At the far end of a linear axis the belt has to turn back over an idle wheel. The belt is AT10, 50 wide, with 2.5 mm teeth, and each run pulls 2,000 N. Both runs must lie level, with the roots of the belt's teeth 50.15 mm from the wheel's axis.

Measured from the wheel's mid-plane, two sealed ball bearings, 45 x 75 x 16, occupy 10 to 26 mm on each side. Their inner rings stand still, and their outer rings turn with the wheel. A 75 x 2.5 internal circlip to DIN 472 is to back each bearing on its inner side. Sheet discs, 108 across with a 70 mm hole, close both faces at ±26, each with three M4 screws on an 85 mm circle.

Yearly need: 500. The bearings are pressed in by their outer rings.

The belt's pull stays still while the outer rings turn under it, so a loose ring would creep in its seat. The bore is therefore 74.97, a press fit for the 75 mm bearings. It runs straight through, and one boring cut makes both seats in line.

Two grooves, 78 across and 2.65 wide, end 10 mm from the mid-plane and hold the circlips that the bearings are pressed against. The discs' 70 mm holes overlap the outer rings and keep them in from outside.

The wheel is sawn 52 mm long from toothed bar in 6061-T6. 32 teeth put the belt at the required radius, with 2.35 deep gaps on whose floors the belt's tooth tips rest. About 8.6 mm of metal is left between circlip groove and tooth gap. The M4 threads are 10 deep, and their drilled holes end before the grooves.

CAD program (build123d, mm):

```python
"""Return pulley."""

import math
from build123d import *

PROFILE_R = 1
PITCH = {3: 0.5, 4: 0.7, 5: 0.8, 6: 1, 8: 1.25, 10: 1.5, 12: 1.75, 16: 2}
LEAD_IN = 0.5
TOOTH_H = 2.5
TOOTH_TIP = 5
TOOTH_FLANK = 25
TEETH, PULLEY_D, PULLEY_W, TOOTH_GAP_DEPTH, TOOTH_PLAY = 32, 100, 52, 2.35, 0.15
BELT_R = PULLEY_D / 2 - TOOTH_GAP_DEPTH + TOOTH_H  # the belt rests with its tooth tips on the floors of the gaps
FLANGE_CIRCLE = 85
FLANGE_SCREWS = 3
FLANGE_TAP_L = 10
GROOVE_PLAY = 0.15
IDLER_D = 75
IDLER_W = 16
IDLER_SEAT = IDLER_D - 0.03  # P7, as the outer rings turn in aluminium
IDLER_GROOVE_D = 78
IDLER_RING_T = 2.5
IDLER_Y = PULLEY_W / 2 - IDLER_W
PORT_D = 10.2
MAX_Z = (Align.CENTER, Align.CENTER, Align.MAX)
SIDES = (-1, 1)


def tan(degrees):
    return math.tan(math.radians(degrees))


def polygon(points):
    """A face through the corners, whichever way round they run."""
    turning = sum(a[0] * b[1] - b[0] * a[1] for a, b in zip(points, points[1:] + points[:1]))
    return Face(Wire.make_polygon(points if turning > 0 else points[::-1]))


def turned(profile):
    """A section of (radius, z) corners, to revolve about Z."""
    return Plane.XZ * polygon(profile)


def tap_drill(size):
    return PORT_D if size == 12 else round(size - PITCH[size] + 0.01, 1)


def drill_depth(size, length):
    """Full-diameter depth of the hole under a blind thread."""
    return length + 2 * PITCH[size]


def tapped_hole(size, length):
    """The room of a blind thread and its drill, from z = 0 down."""
    core, depth = tap_drill(size) / 2, drill_depth(size, length)
    with BuildPart() as hole:
        revolve(turned([(0, 0), (size / 2, 0), (size / 2, -length), (core, -length), (core, -depth), (0, -depth - core * tan(31))]), Axis.Z)
    return hole.part


def mouth(diameter, size=LEAD_IN):
    """The lead-in chamfer of a bore that runs from z = 0 down."""
    with BuildPart() as cone:
        Cone(diameter / 2 - size, diameter / 2 + size, 2 * size, align=MAX_Z)
    return cone.part


def tooth(play=0.0):
    """An AT10 tooth, its root on x = 0 and its tip toward -x; with play at its flanks, the gap that takes it."""
    tip, over = TOOTH_TIP / 2 + play, 1
    root = tip + (TOOTH_H + over) * tan(TOOTH_FLANK)
    return polygon([(over, root), (-TOOTH_H, tip), (-TOOTH_H, -tip), (over, -root)])


PULLEY_FACES = [Rot(turn, 0, 0) * Pos(0, 0, PULLEY_W / 2) for turn in (0, 180)]


def pulley_section():
    with BuildSketch() as section:
        Circle(PULLEY_D / 2)
        with PolarLocations(BELT_R, TEETH):
            add(tooth(TOOTH_PLAY), mode=Mode.SUBTRACT)
        fillet(section.vertices(), PROFILE_R / 2)
    return section.sketch


def pulley(bore):
    """32 teeth AT10, tapped for a flange on each face"""
    with BuildPart() as wheel:
        extrude(Pos(0, 0, -PULLEY_W / 2) * pulley_section(), PULLEY_W)
        Hole(bore / 2)
        with Locations(*PULLEY_FACES):
            add(mouth(bore), mode=Mode.SUBTRACT)
            with PolarLocations(FLANGE_CIRCLE / 2, FLANGE_SCREWS):
                add(tapped_hole(4, FLANGE_TAP_L), mode=Mode.SUBTRACT)
    return wheel.part


width = IDLER_RING_T + GROOVE_PLAY
with BuildPart() as wheel:
    add(pulley(IDLER_SEAT))
    with Locations(*[(0, 0, side * (IDLER_Y - width / 2)) for side in SIDES]):
        Cylinder(IDLER_GROOVE_D / 2, width, mode=Mode.SUBTRACT)

result = wheel.part
```
